- Hinge-side upright of a bathroom wall cabinet, 127 mm deep and 700 mm high over its 1 mm edge bands. Datum: finished front edge and mid-height.
- Top and bottom, 15 mm thick, meet its inner face centred 332.5 mm above and below. Each brings two cam bolts, 28 and 92 mm back, with 11 mm of thread for a 5 mm hole, and an 8 mm dowel 60 mm back that enters 10 mm.
- The 6 mm back has its front face at 116 mm. It enters 3.5 mm and ends 328.5 mm above and below.
- Hinge plates: 6.3 mm Euro screws 37 mm back, 16 mm either side of heights ±240 mm, entering 11 mm.
- Shelf clamps: 3.5 mm wood screws at mid-height, 28 and 92 mm back.
- Hanger: two 3.5 × 30 screws into the rear edge, 241 and 265 mm up, carrying 245 N together.
- Steam and splashes; 10,000 a year.

The side takes fittings on its inner face and rear edge and has to survive steam, so it is 15 mm melamine-faced MDF of the moisture-resistant grade, MDF.H. Ordinary MDF would swell where steam reaches the bare groove and bores. The core is sawn to 125 × 698 mm, and the bands bring it to size.

All holes in the face are 12 mm deep. That takes the 11 mm threads and leaves 3 mm of board, so nothing shows outside. The diameters are stock drills: 8 mm for dowels, 5 mm for cam bolts and Euro screws, 2.5 mm for wood screws.

The back's groove is 6.4 mm wide and 4 mm deep. The router leaves its ends round, so they run on behind the top and bottom. There they are hidden, and the back's square corners still fit.

The hanger's pilots go 28 mm into the rear edge, at mid-thickness. A 3.5 mm screw there passes 1.75 mm from the groove. This is the thinnest place in the board, so the joint should be load tested.

The model, in FreeCAD:

```python
"""Right side."""

import FreeCAD as App
import Part
from FreeCAD import Vector

HEIGHT = 700
DEPTH = 127
BOARD = 15
BAND = 1  # thickness of the band that seals every open edge
CORE_DEPTH = DEPTH - 2 * BAND
HORN = 10  # the sides run past the top and the bottom
DECK_Z = HEIGHT / 2 - HORN - BOARD / 2  # from mid-height to the middle of the top or bottom
OPENING = 2 * DECK_Z - BOARD
ROWS = (28, 92)  # cams and shelf clamps, 64 apart in the 32 mm system
MIDDLE_ROW = sum(ROWS) / 2
SYSTEM_HOLE = 5  # of the 32 mm system, for cam bolts and Euro screws
DOWEL_D = 8
PILOT, BORE_DEPTH = 2.5, 12  # for 3.5 mm screws; depth of all holes in the inner face
BACK, BACK_Y = 6, 116  # thickness and front face of the back
GROOVE = 6.4
GROOVE_DEPTH = 4
GROOVE_Y = BACK_Y + BACK - GROOVE / 2  # the back bears on the groove's rear flank
HANGER_Z = HEIGHT - 116  # of its lower edge
HANGER_WIDTH = 38.1
HANGER_SCREWS = (HANGER_WIDTH / 2 - 12, HANGER_WIDTH / 2 + 12)  # above that edge
EDGE_PILOT_DEPTH = 28
HINGE_Z = (-240, 240)  # from mid-height
PLATE_SET = 37
PLATE_PITCH = 32


def side_holes(hinged):
    """Centres (y, z) of the holes in a side, by diameter."""
    system = [(y, z) for z in (-DECK_Z, DECK_Z) for y in ROWS]
    if hinged:
        system += [(PLATE_SET, z + s * PLATE_PITCH / 2) for z in HINGE_Z for s in (-1, 1)]
    return {DOWEL_D: [(MIDDLE_ROW, z) for z in (-DECK_Z, DECK_Z)], SYSTEM_HOLE: system, PILOT: [(y, 0) for y in ROWS]}


EDGE_PILOTS = [HANGER_Z + z - HEIGHT / 2 for z in HANGER_SCREWS]  # in the rear edge, from mid-height
hinged = True

board = Part.makeBox(BOARD, CORE_DEPTH, HEIGHT - 2 * BAND, Vector(0, BAND, BAND - HEIGHT / 2))

r = GROOVE / 2
end = OPENING / 2 + GROOVE_DEPTH  # centre of the groove's round end
front_bottom = Vector(0, GROOVE_Y - r, -end)
rear_bottom = Vector(0, GROOVE_Y + r, -end)
rear_top = Vector(0, GROOVE_Y + r, end)
front_top = Vector(0, GROOVE_Y - r, end)
outline = Part.Wire([
    Part.Arc(front_bottom, Vector(0, GROOVE_Y, -end - r), rear_bottom).toShape(),
    Part.LineSegment(rear_bottom, rear_top).toShape(),
    Part.Arc(rear_top, Vector(0, GROOVE_Y, end + r), front_top).toShape(),
    Part.LineSegment(front_top, front_bottom).toShape(),
])
groove = Part.Face(outline).extrude(Vector(GROOVE_DEPTH, 0, 0))
board = board.cut(groove)

for diameter, centres in side_holes(hinged).items():
    for y, z in centres:
        board = board.cut(Part.makeCylinder(diameter / 2, BORE_DEPTH, Vector(0, y, z), Vector(1, 0, 0)))

for z in EDGE_PILOTS:
    board = board.cut(
        Part.makeCylinder(PILOT / 2, EDGE_PILOT_DEPTH, Vector(BOARD / 2, DEPTH - BAND, z), Vector(0, -1, 0))
    )

result = board
Part.show(result)
```
